We need a plate that closes a 200 x 260 mm opening in a robot pedestal's 8 mm wall and carries the machine's electrical sockets, 150 times a year. From the opening's centre, seen from outside, the wall has M8 threads at (±116, ±144) and (±116, 0) mm; a size 24B socket sits at (0, -95) with a 112 x 35 cut-out and M4 screws at ±65, ±16 from its own centre, and a size 16B socket at (0, -25) with an 86 x 35 cut-out and M4 screws at ±51.5, ±16. Behind the plate hang a battery holder at (55, 85), with M4 screws 37 above and below its centre, and a circuit board at (-40, 85) on four press-in standoffs for 4.2 mm holes at ±40, ±20; heavy plugs are pulled and pushed here at every change of site, in dust.

Sockets, battery and board sit on one plate, so they can be wired on the bench and screwed into the pedestal as a unit. It is 4 mm S235, laser-cut, then drilled and tapped, and painted with the threads masked.

The thickness follows from the M4 screws: at 0.7 pitch, 4 mm gives between five and six turns of thread, so the sockets and the battery need no loose nuts behind the panel. It also stands up to plugs being tugged.

The outline of 260 x 320 overlaps the opening by 30 mm all round, which leaves 14 to 16 mm between the M8 screws' centres and the edge. The two cut-outs leave a 35 mm bridge between them, so the plate stays stiff where the plugs push. Six 9 mm clearance holes take up the scatter of the welded wall.

CAD program (OpenSCAD, mm):

```openscad
// Connector panel.

$fn = 96;

eps = 0.01;

function corners(x, y) = [[x, y], [-x, y], [-x, -y], [x, -y]];

CLEAR_M8 = 9;
PANEL = [260, 320, 12]; // width, height, corner radius
PANEL_T = 4;
PANEL_SCREWS = [each corners(116, 144), [116, 0], [-116, 0]];
// at, cut, screws
SOCKETS = [[[0, -95], 112, [65, 16]], [[0, -25], 86, [51.5, 16]]];
SOCKET_W = 35;
SOCKET_SCREWS = [for (socket = SOCKETS, at = corners(socket[2].x, socket[2].y)) socket[0] + at];
SCREW_D = 4;
BOARD = [90, 50];
BOARD_AT = [-40, 85];
STANDOFF_D = 4.2;
BOARD_HOLES = corners(BOARD.x / 2 - 5, BOARD.y / 2 - 5);
BATTERY_AT = [55, 85];
BATTERY_SCREWS = [[0, 37], [0, -37]];

module rounded_rectangle(x, y, r) {
    offset(r = r)
        square([x - 2 * r, y - 2 * r], center = true);
}

module drill(points, d, z0, z1) {
    for (p = points)
        translate([p.x, p.y, z0 - eps])
            cylinder(d = d, h = z1 - z0 + 2 * eps);
}

difference() {
    linear_extrude(PANEL_T)
        difference() {
            rounded_rectangle(PANEL.x, PANEL.y, PANEL.z);
            for (socket = SOCKETS)
                translate(socket[0])
                    rounded_rectangle(socket[1], SOCKET_W, 2);
        }
    drill(PANEL_SCREWS, CLEAR_M8, 0, PANEL_T);
    drill(SOCKET_SCREWS, SCREW_D, 0, PANEL_T);
    drill([for (at = BATTERY_SCREWS) BATTERY_AT + at], SCREW_D, 0, PANEL_T);
    drill([for (at = BOARD_HOLES) BOARD_AT + at], STANDOFF_D, 0, PANEL_T);
}
```
